Base member of a self-driving reception robot; 300 a year. Datum: body axis at the floor, −y forward, mm.

- Castors 70 tall at (±110,−208), (±110,158): M6, 48 square.
- Wheels 160x45 at x ±200; 42 motors reach in to x ±33; axles y −28, height 80.
- Swing arms, 24 thick about x ±160: pivot M6 at x ±130, ±190, y −148.
- Mast bridge: M6 at x ±77, y −94, −68, 13, 50.
- M4: battery tray (±92,76), (±76,215); service panel (±17,216); deck (±60,−158).
- M3: lidar (±26,−216), its 5.7 locating heads at (±14,−216); receivers (±39,−226), (±49,−226); cliff sensors (±23.4,−163.1), (±46.6,−156.9), (±23.4,169.1), (±46.6,162.9).
- Sensor loom passes (114,−100).
- Six shell tabs join underneath.

The shell's floor opening is 548 wide, y −238 to 249, plus 98 circles round the castors. Load: 343 N weight, 150 N leaning. Technicians reach under the edge.

Everything meets at one level, so a flat plate does the job: 6 mm S235, laser-cut, then drilled and tapped in a jig. Six millimetres gives an M6 thread one diameter of engagement without nuts, which nobody could hold inside the closed base.

The outline follows the shell's opening 4 mm inside it. Rounds of 88 mm carry the castors out into their 98 mm circles. That makes the plate about 541 x 497 mm.

The motor slots are 52 mm wide, which leaves 5 mm each side of the 42 mm motors. Between them only a 40 mm neck remains. The bridge's screws lie on both sides of the slots, so the bridge ties front and rear together there.

The lidar's locating heads drop into 6.1 mm holes, and the loom passes a 30 mm hole. Outline corners have a 3 mm radius. The outline and the loom's hole are chamfered 0.4 mm on both faces, for hands and cable.

The part in build123d (millimetres):

```python
"""Chassis plate. Its underside is at z 0 here, 70 above the floor; x and y are the robot's."""

import math
from build123d import *

CASTOR_H = 70  # castor's total height, from the floor to the chassis plate's underside
CASTOR_HX = 48  # bolt holes apart, along the castor's own top plate
CASTOR_HY = 48  # bolt holes apart, along its width
SIDES = (1, -1)  # the robot's left, then its right


def rounded(corners):
    """A face from corners (x, y) or (x, y, radius)."""
    points, ends, edges = [Vector(*c[:2]) for c in corners], [], []
    for k, (p, corner) in enumerate(zip(points, corners)):
        if len(corner) == 2:
            ends.append((p, p))
            continue
        back, on = (points[k - 1] - p).normalized(), (points[(k + 1) % len(points)] - p).normalized()
        half, r = math.acos(back.dot(on)) / 2, corner[2]
        ends.append((p + back * r / math.tan(half), p + on * r / math.tan(half)))
        edges.append(Edge.make_three_point_arc(ends[-1][0], p + (back + on).normalized() * (r / math.sin(half) - r), ends[-1][1]))
    return Face(Wire(edges + [Edge.make_line(ends[k - 1][1], ends[k][0]) for k in range(len(ends))]))


def grid(x, y, about=(0, 0)):
    """Four points, x and y each side of a middle."""
    return [(about[0] + i * x, about[1] + k * y) for i in SIDES for k in SIDES]


def spread(plane, spots):
    """Places at these points of a plane or place."""
    return [(plane.location if isinstance(plane, Plane) else plane) * Pos(*spot) for spot in spots]


CLEAR = {3: 3.4, 4: 4.5, 5: 5.5, 6: 6.6}  # ISO 273 clearance holes
HEM_OPENING = [(-397, -238, 150), (397, -238, 150), (0, 388, 160)]
CHASSIS_Z, CHASSIS_T, CHASSIS_EDGE = CASTOR_H, 6, 0.4
CHASSIS_GAP, CUT_OUTS = 4, [(20, -54), (142, -54), (142, -160), (178, -160), (178, -113), (229, -113), (229, -52), (300, -52), (300, 57), (142, 57), (142, -2), (20, -2)]
CASTOR_X = 110
CASTOR_EAR_D = 88
CASTORS = [(side * CASTOR_X, y) for y in (-208, 158) for side in SIDES]  # as far out as they can swivel inside the hem
CASTOR_SCREWS = [spot for castor in CASTORS for spot in grid(CASTOR_HX / 2, CASTOR_HY / 2, castor)]
BRIDGE_SCREWS = [(side * 77, y) for side in SIDES for y in (-94, -68, 13, 50)]
AXLE_Y = -28
MOTOR_X = 164
ARM_IN = -16
ARM_OUT = 8
ARM_PIVOT = 120
ARM_MID = (ARM_IN + ARM_OUT) / 2
PIVOT_SCREW = 30
PIVOT_Y = AXLE_Y - ARM_PIVOT
SPRING_X = MOTOR_X + ARM_MID
PIVOT_SCREWS = [(side * SPRING_X + end * PIVOT_SCREW, PIVOT_Y) for side in SIDES for end in SIDES]
TRAY_PEGS, TRAY_SCREWS = [(side * 92, 76) for side in SIDES], [(side * 76, 215) for side in SIDES]  # its slots slide under two heads in front; two screws hold it at the tail
DECK_POSTS = [(side * 60, -158) for side in SIDES]
LIDAR_Y = -230
LIDAR_HOLES = grid(14, 14)
LIDAR_NUTS = [(side * 26, 14) for side in SIDES]
LIDAR_SCREWS = [(x, LIDAR_Y + y) for x, y in LIDAR_NUTS]
LIDAR_DOWELS, LIDAR_DOWEL_HOLE = [(x, LIDAR_Y + y) for x, y in LIDAR_HOLES if y > 0], 6.1  # the heads of its rear screws dowel it to the chassis
RECEIVERS = [(side * 44, -226) for side in SIDES]
RECEIVER_HOLES = [(side * 5, 0) for side in SIDES]
RECEIVER_SCREWS = [(x + u, y) for x, y in RECEIVERS for u, _ in RECEIVER_HOLES]
CLIFF_HOLES = [(side * 12, 0) for side in SIDES]
CLIFFS = [Pos(side * 35, y, CHASSIS_Z) * Rot(0, 0, side * turn) for y, turn in ((-160, 15), (166, 165)) for side in SIDES]
CLIFF_SCREWS = [tuple(place.position)[:2] for cliff in CLIFFS for place in spread(cliff, CLIFF_HOLES)]
CLIFF_WAY, CLIFF_WAY_D = (114, -100), 30
SERVICE_SCREWS = [(side * 17, 216) for side in SIDES]
CHASSIS_THREADS = {6: CASTOR_SCREWS + BRIDGE_SCREWS + PIVOT_SCREWS, 4: TRAY_PEGS + TRAY_SCREWS + SERVICE_SCREWS, 3: CLIFF_SCREWS}

with BuildPart() as plate:
    with BuildSketch() as outline:
        add(rounded(HEM_OPENING))
        offset(amount=-CHASSIS_GAP)
        with Locations(*CASTORS):
            Circle(CASTOR_EAR_D / 2)
        for side in SIDES:  # room for motor, swing arm and wheel
            add(rounded([(side * x, y) for x, y in CUT_OUTS]), mode=Mode.SUBTRACT)
        fillet(outline.vertices(), CHASSIS_T / 2)
        for d, spots in (*CHASSIS_THREADS.items(), (CLEAR[4], DECK_POSTS), (CLEAR[3], LIDAR_SCREWS + RECEIVER_SCREWS), (LIDAR_DOWEL_HOLE, LIDAR_DOWELS),
                         (CLIFF_WAY_D, [CLIFF_WAY])):
            with Locations(*spots):
                Circle(d / 2, mode=Mode.SUBTRACT)
    extrude(amount=CHASSIS_T)
    # The outline, which a hand meets under the hem, and the cliff loom's way are broken on both faces
    chamfer([edge for face in plate.faces().filter_by(Plane.XY) for wire in face.wires().sort_by(SortBy.LENGTH)[-2:] for edge in wire.edges()], CHASSIS_EDGE)

result = plate.part
```
